A desk's glass top needs support along its front edge, above the user's knees. This rail gives it and ties the two front legs together.

- Leg faces: 1,012 mm apart.
- Datum: the rail's top edge, level with the leg tops, 745 mm above the floor.
- In each leg: bolts 18 and 54 mm down, caught 34 mm from the face by standard cams (15 mm across, 11.5 mm high) through an 8 mm passage; a hole for an 8 x 30 mm dowel 38 mm down, of which 10 mm enters the leg.
- On top: two soft bumpers, 13 mm across with stems 5 mm in diameter and 7 mm long, 200 mm either side of the middle.
- Worst load: 785 N on one bumper.
- Knee room: nothing lower than 600 mm above the floor.
- The cams must not face the user.
- Made by a works that machines and paints sheet material, without edge banding. 20,000 a year.

Bending decides the depth. With 785 N on one bumper, 306 mm from the nearer leg, the moment is 785 x 306 x 706 / 1,012 = 168 Nm. In a 70 x 15 mm section, weakened by the stem hole, that gives about 16 MPa. I count on 20 MPa for MDF, and a 60 mm rail would reach about 22 MPa. At 70 mm the underside is still 675 mm above the floor.

The board is routed MDF, sealed and painted. Its 15 mm thickness takes a 12 mm deep cam pocket with a 3 mm floor. The pockets face inwards, away from the user.

With the long edges rounded to 1 mm, a 13 mm flat remains on top, just enough for the bumpers. Their holes are 5 mm across and 8 mm deep. The dowel is 20 mm from the upper bolt and 16 mm from the lower one. Upside down it would miss its hole by 4 mm, so the rail can't go on with its bumper holes facing the floor.

The part in OpenSCAD (millimetres):

```openscad
// Front rail, lying on its outer face: the top edge is on the x axis, down is -y, and the cam pockets open at z = 0.

$fn = 96;

SPAN_X = 1012;
BOARD_T = 15;
EASE = 1;  // radius on the long edges
FRONT_H = 70;
FRONT_ROWS = [[18, 54], 38];  // staggered against the holes for the side rail in the same leg, 30, 47 and 64 mm down, and uneven so that it won't go on upside down
CAM_D = 15;
CAM_REACH = 34;
POCKET_D = CAM_D + 0.2;
POCKET_DEPTH = 12;  // sealer and paint close the pocket to 15
PASSAGE_D = 8;
PASSAGE_L = 30;
DOWEL_D = 8;
DOWEL_L = 30;
DOWEL_OUT = 10;
GRIP = 0.1;
HOLE_SPARE = 1;  // at the bottom of a blind hole
STEM_D = 5;
STEM_L = 7;
FRONT_BUMPERS = [-200, 200];

bolts = FRONT_ROWS[0];
dowel = FRONT_ROWS[1];
half = SPAN_X / 2;
eps = 0.01;

module panel() {
    translate([-half, 0, 0])
        rotate([90, 0, 90])
            linear_extrude(height = SPAN_X)
                offset(r = EASE)
                    offset(delta = -EASE)
                        translate([-FRONT_H, -BOARD_T])
                            square([FRONT_H, BOARD_T]);
}

module bumper_seats() {
    for (x = FRONT_BUMPERS)
        translate([x, eps, -BOARD_T / 2])
            rotate([90, 0, 0])
                cylinder(d = STEM_D, h = STEM_L + HOLE_SPARE + eps);
}

module pockets() {
    for (end = [-1, 1], row = bolts)
        translate([end * (half - CAM_REACH), -row, -POCKET_DEPTH])
            cylinder(d = POCKET_D, h = POCKET_DEPTH + eps);
}

// blind hole into the end face, row mm below the top edge
module end_hole(end, row, d, depth) {
    translate([end * (half + eps), -row, -BOARD_T / 2])
        rotate([0, -end * 90, 0])
            cylinder(d = d, h = depth + eps);
}

difference() {
    panel();
    bumper_seats();
    pockets();

    for (end = [-1, 1]) {
        for (row = bolts)
            end_hole(end, row, PASSAGE_D, PASSAGE_L);
        end_hole(end, dowel, DOWEL_D - GRIP, DOWEL_L - DOWEL_OUT + HOLE_SPARE);
    }
}
```
